When a gripper is bolted to a robot's tool flange, something must bring the two onto one axis. Both have a round recess of 92 mm, H7, face to face. The flange is blackened steel, the gripper bare aluminium. The gripper's is 3 mm deep. The flange's is 13 mm deep, but screw heads stand in it: they reach out to 88 mm diameter, and their tops lie 3 mm below the flange's face. An 8 mm dowel crosses the joint 32.5 mm from the axis. Design the loose ring that fits between the two. Twelve screws clamp the joint and carry the load, so the ring only locates. Fitters change grippers by hand, in a damp hall, and it must not seize or hold the faces apart. 300 a year.

The ring may fill the gripper's 3 mm but must stay off the screw heads, 3 mm inside the flange. I make it 5.5 mm high, so it enters the flange by 2.5 mm. The faces then meet before the ring touches the heads.

Its outside is 91.94 mm, 0.06 under the recess. That slides in by hand. The ring has this play in both recesses, and H7 can add 0.035 mm to each, so it centres the gripper within about 0.1 mm. Both outer edges have a 0.5 mm chamfer to find the recesses. The bore is 80 mm, which clears the dowel and leaves a 6 mm wall, stiff enough to stay round in the chuck and in use.

As the screws carry the load, aluminium 6061-T6 is strong enough. In the damp, though, bare aluminium corrodes against the flange's steel, and the oxide can fill the small gap and seize the ring. So the fitters must wipe both recesses clean and grease the ring at each change; it then needs no coating. I turn it from thick tube, since solid bar would go mostly to chips, then part it off and face it to height.

The part in build123d (millimetres):

```python
"""Centring ring."""

import math
from build123d import *

FLANGE_PILOT = 92
FLANGE_RECESS = 3
RING_BORE = 80
RING_PLAY = 0.06  # off the ring's diameter, so that it slides into flange and gripper


def rounded_polygon(points):
    """A closed outline through points (x, y), or (x, y, r) for a rounded corner."""
    stops = []
    for before, here, after in zip(points[-1:] + points[:-1], points, points[1:] + points[:1]):
        corner = Vector(here[:2])
        if len(here) == 2:
            stops.append((corner, corner, None))
            continue
        back, on = (Vector(before[:2]) - corner).normalized(), (Vector(after[:2]) - corner).normalized()
        half = math.acos(back.dot(on)) / 2
        a, b = corner + back * (here[2] / math.tan(half)), corner + on * (here[2] / math.tan(half))
        stops.append((a, b, Edge.make_three_point_arc(a, corner + (back + on).normalized() * (here[2] / math.sin(half) - here[2]), b)))
    return Wire([edge for (_, b, bend), (a, _, _) in zip(stops, stops[1:] + stops[:1]) for edge in (bend, Edge.make_line(b, a)) if edge])


def spun(profile, plane=Plane.XY):
    """A profile of (r, z) turned about the plane's z."""
    return plane * Solid.revolve(Plane.XZ * Face(rounded_polygon(profile)), 360, Axis.Z)


def broken(points, c=0.5):
    """A profile of (r, z) in which each point (r, z, True) is chamfered."""
    out = []
    for before, here, after in zip(points[-1:] + points[:-1], points, points[1:] + points[:1]):
        corner = Vector(here[:2])
        out += [tuple(corner + (Vector(to[:2]) - corner).normalized() * c)[:2] for to in (before, after)] if len(here) == 3 else [here]
    return out


bore, r, height = RING_BORE / 2, (FLANGE_PILOT - RING_PLAY) / 2, 2 * FLANGE_RECESS - 0.5
with BuildPart() as part:
    add(spun(broken([(bore, 0), (r, 0, True), (r, height, True), (bore, height)])))

result = part.part
```
